A folding propeller blade swings on this pin and hangs on it in flight.

From the hub seat's underside upward, the pin passes:
- the seat, 0 to 10 mm, bore 12 H7, with a recess 19 mm wide and 3.2 mm deep underneath; a flat lid lies against the underside;
- a plastic washer, 1.5 mm;
- the blade, 12 mm thick, with a 12 mm bronze sleeve;
- a second washer, 1.5 mm;
- a cover plate, 25 to 30 mm, bore 12 H7;
- a steel washer, 2 mm, and an M6 lock nut, up to 8 mm high.

At 2,600 rpm the blade pulls sideways with 6.7 kN. The nut sets the blade's folding friction by squeezing the stack. The pin must not turn in the seat or pull out upward. Crews change blades on site in any weather; 1,600 pins a year.

Seat and cover hold the pin on both sides of the blade, so it works as a short beam. Taken as a point load between the middles of its supports, 6.7 kN bends it to about 205 MPa at 12 mm diameter, well within 42CrMo4. The pin is turned and then ground where it fits.

Its lower end is 12.06 mm and is pressed into the seat, which stops it turning. An 18 by 3 mm head sits in the recess, 0.2 mm clear of the lid, and takes the nut's pull. A press fit that ran right up to the head would end in a sharp corner, which a grinding wheel can't reach: the radius left there would ride on the edge of the bore and hold the head off the seat. So a relief groove is turned next to the head, 1 mm wide and 0.3 mm deep, which leaves 4.8 mm of press fit. The groove's own corner may have a radius of up to 0.2 mm, which stays clear of the bore's edge. Above the seat the pin is ground to 11.97 mm, so that the sleeve swings freely and the cover slips on by hand.

The shoulder ends 0.5 mm below the cover's top. Without that step the nut would tighten on the pin and leave the blade loose; with it, the nut presses the cover and washers onto the blade. The M6 end stands at least 2 mm past the lock nut, so its locking ring is fully engaged.

The part in build123d (millimetres):

```python
"""Blade pin. The hub seat's underside is at z = 123.5, and the nut's end points to +z."""

from build123d import *

BELL_TOP = 122
FAN_LID_T = 1.5
BLADE_Z = 141
BLADE_ROOT_T = 12
HUB_COVER_T = 5
PAD_T = 1.5
BLADE_PIN_D = 12
BLADE_PIN_HEAD = (18, 3)
SEAT_Z = BELL_TOP + FAN_LID_T
SEAT_TOP, COVER_Z = BLADE_Z - BLADE_ROOT_T / 2 - PAD_T, BLADE_Z + BLADE_ROOT_T / 2 + PAD_T
COVER_TOP = COVER_Z + HUB_COVER_T


def outline(points, radius=0):
    """A polygon that faces +z, with rounded corners."""
    area = sum(a[0] * b[1] - a[1] * b[0] for a, b in zip(points, [*points[1:], points[0]]))
    with BuildSketch() as flat:
        Polygon(*(points if area > 0 else points[::-1]), align=None)
        if radius:
            fillet(flat.vertices(), radius)
    return flat.sketch


def turned(profile):
    """A round piece from its half section (radius, height)."""
    with BuildPart() as piece:
        with BuildSketch(Plane.XZ):
            add(outline(profile))
        revolve(axis=Axis.Z)
    return piece.part


BLADE_PIN_TOP = COVER_TOP + 12
PIN_SHOULDER, PIN_HEAD_Z = COVER_TOP - 0.5, SEAT_Z + 0.2 + BLADE_PIN_HEAD[1]
PIN_PRESS, PIN_JOURNAL = BLADE_PIN_D + 0.06, BLADE_PIN_D - 0.03
PIN_RELIEF = (1, 0.3)  # groove next to the head, in which the grinding wheel runs out: width, depth; corner radius 0.2 at most


def blade_pin_outside(stock=0):
    """Pressed into the seat up to its head, running in the blade, M6 at the top."""
    press, journal = PIN_PRESS / 2 + stock, PIN_JOURNAL / 2 + stock
    relief, relief_top = PIN_PRESS / 2 - PIN_RELIEF[1], PIN_HEAD_Z + PIN_RELIEF[0]
    return [(BLADE_PIN_HEAD[0] / 2, SEAT_Z + 0.2), (BLADE_PIN_HEAD[0] / 2, PIN_HEAD_Z), (relief, PIN_HEAD_Z), (relief, relief_top), (press, relief_top), (press, SEAT_TOP - 1), (journal, SEAT_TOP - 0.2),
            (journal, PIN_SHOULDER - 0.5), (journal - 0.5, PIN_SHOULDER), (3, PIN_SHOULDER), (3, BLADE_PIN_TOP - 0.7), (2.3, BLADE_PIN_TOP)]


profile = blade_pin_outside()

result = turned([(0, profile[0][1]), *profile, (0, BLADE_PIN_TOP)])
```
